Inside each rubber roller of a mecanum wheel is a rigid core that turns on a fixed 3 mm journal.

- Two bought plain bushes, 4.5 mm outside and 3 mm long, are pressed into H7 seats, flush with the ends, and must be in line with each other.
- PTFE thrust washers, 6 mm outside, stand at both ends with 29.6 mm between their faces. The total end play should be 0.2 to 0.4 mm.
- The rubber is cured on the outside. It is about 9.1 mm across near the ends and needs at least 1.5 mm of thickness there.
- The floor load is 41 N, or 82 N when the base rocks, at worst close to one end.
- Indoor use; 64,000 a year, so seconds of work count.

Rubber and bushes leave little room: 9.1 mm less twice 1.5 mm allows about 6 mm outside, and the bushes need 4.5 mm inside. That is a tube with a 0.75 mm wall. I start from drawn aluminium 6061 tube of 6 mm with a 1 mm wall, since one of 0.75 mm would leave the reamer nothing to cut, and keep its outside at the drawn size. Rubber does not hold on smooth, oily aluminium, so the tube is roughened before it is cut, and the cores are degreased and coated outside with a rubber-to-metal bonding agent before moulding.

It is cut to 29.3 mm, which gives 0.3 mm of end play between the washers. Both ends are faced, because they are the thrust faces.

The bore is drilled to 4.3 mm and reamed to 4.5 mm H7 right through. One pass puts both bush seats on the same axis, which two separate counterbores would not ensure, and there is no step to machine. A 0.2 mm chamfer at each end of the bore leads the bushes in and still leaves 0.55 mm of flat for the washer to run on.

The model, in CadQuery:

```python
"""Roller core."""

import cadquery as cq

TAB_REACH = 15.3  # the roller's middle to each of the two tabs of the wheel that hold it, which stand behind the washers
ROLLER_PLAY = 0.15
ROLLER_BUSH = (3, 4.5, 3)
WASHER = (2.7, 6, 0.5)
SLEEVE_L = 2 * TAB_REACH
CORE_D = 6
CORE_EDGE = 0.2
CORE_L = SLEEVE_L - 2 * (WASHER[2] + ROLLER_PLAY)

core = (
    cq.Workplane("XY")
    .cylinder(CORE_L, CORE_D / 2)
    .faces(">Z")
    .workplane()
    .hole(ROLLER_BUSH[1])
    .edges(cq.selectors.RadiusNthSelector(0))
    .chamfer(CORE_EDGE)
)

result = core
```
